This is the rear edge of a chair seat woven from 4 mm cord, which is wound round the member and hides it. It spans two upright posts, 40 mm round, with axes 450 mm apart. Each post has a 35.2 mm round housing whose flat floor lies 18 mm short of the axis. In it is an upright, round-ended slot, 12 × 32 mm, centred 3 mm behind the axis. The slot is blocked by another member's tenon, whose cheek lies 3 mm short of the axis and which is fitted later. The cord pulls with about 325 N down and 1,800 N forward, spread along the length. Two 4 × 30 mm screws come up from below, 48.1 mm from the post axes and 8.5 mm in front of the member's axis. They start 22.5 mm below that axis and lean 10 degrees toward it. 600 are made yearly.

The cord's pull decides the section. Together the two loads make 1,830 N, and over 414 mm between shoulders that is 95 Nm. A 35 mm beech dowel sees 22 MPa. A 22 mm one would see 91, close to breaking. Being round, it has no edge to cut the cord, and it stays unpainted because the weave covers it.

The tenons cannot be long, so they are tall: 11.9 × 31.9 mm and 14.5 mm long. They stop 3.5 mm short of the post's axis, which leaves about 0.5 mm for the later tenon to slide past. They sit 3 mm behind the dowel's axis, in line with the slots, and their tips are chamfered 1 mm.

The dowel is cut to length and the tenons are routed on end. Two 2.8 mm pilot holes are drilled in a jig at the screws' 10-degree lean, about 24 mm into the wood, so that the screws do not split it.

The model, in FreeCAD:

```python
"""Rear rail."""

import FreeCAD as App
import Part
from FreeCAD import Vector
from math import cos, radians, sin, sqrt

WIDTH = 450
RAIL_D = 35
GLUE_PLAY, TIP_CHAMFER = 0.1, 1
TENON_T = 12
HEEL_H = 32
TENON_OUT = 3  # the rails' tenons lie outboard of the axis, which lengthens them
RAIL_SEAT = 18
TENON_GAP = 0.5
CORD_D = 4
BRACE_T = 3
BRACE_FROM_POST = 40
BRACE_PITCH = 56
BRACE_SINK = 2
PILOT_D = 2.8
PILOT_L = 31
SCREW_TILT = 10  # toward the rail's axis, so that the driver passes the rung below
WRAP_R = RAIL_D / 2 + CORD_D
BRACE_Z = BRACE_SINK - WRAP_R - BRACE_T
REAR_REACH = TENON_OUT - TENON_T / 2 - TENON_GAP  # from the post's axis; stops just short of the cheek of the other member's tenon


def tenoned(span):
    """A dowel along x; +y is the inside of the chair."""
    rod_end = span / 2 - RAIL_SEAT
    rod = Part.makeCylinder(RAIL_D / 2, 2 * rod_end, Vector(-rod_end, 0, 0), Vector(1, 0, 0))

    tip = span / 2 + REAR_REACH
    r = (TENON_T - GLUE_PLAY) / 2
    h = (HEEL_H - GLUE_PLAY) / 2 - r
    outer, inner = -TENON_OUT - r, -TENON_OUT + r
    slot = Part.Wire([
        Part.LineSegment(Vector(-tip, inner, -h), Vector(-tip, inner, h)).toShape(),
        Part.Arc(
            Vector(-tip, inner, h), Vector(-tip, -TENON_OUT, h + r), Vector(-tip, outer, h)
        ).toShape(),
        Part.LineSegment(Vector(-tip, outer, h), Vector(-tip, outer, -h)).toShape(),
        Part.Arc(
            Vector(-tip, outer, -h), Vector(-tip, -TENON_OUT, -h - r), Vector(-tip, inner, -h)
        ).toShape(),
    ])
    tenons = Part.Face(slot).extrude(Vector(2 * tip, 0, 0))
    tip_edges = [edge for edge in tenons.Edges if edge.BoundBox.XLength < 1]
    tenons = tenons.makeChamfer(TIP_CHAMFER, tip_edges)
    return rod.fuse(tenons)


def rail_screws(span):
    """The heads of a rail's two brace screws, each with the direction of its shank."""
    along, inward = ((BRACE_FROM_POST + side * BRACE_PITCH / 2) / sqrt(2) for side in (1, -1))
    tilt = radians(SCREW_TILT)
    return [
        (Vector(side * (span / 2 - along), inward, BRACE_Z), Vector(0, -sin(tilt), cos(tilt)))
        for side in (-1, 1)
    ]


def seat_rail(span):
    rail = tenoned(span)
    for head, direction in rail_screws(span):
        rail = rail.cut(Part.makeCylinder(PILOT_D / 2, PILOT_L, head, direction))
    return rail


result = seat_rail(WIDTH)
Part.show(result)
```
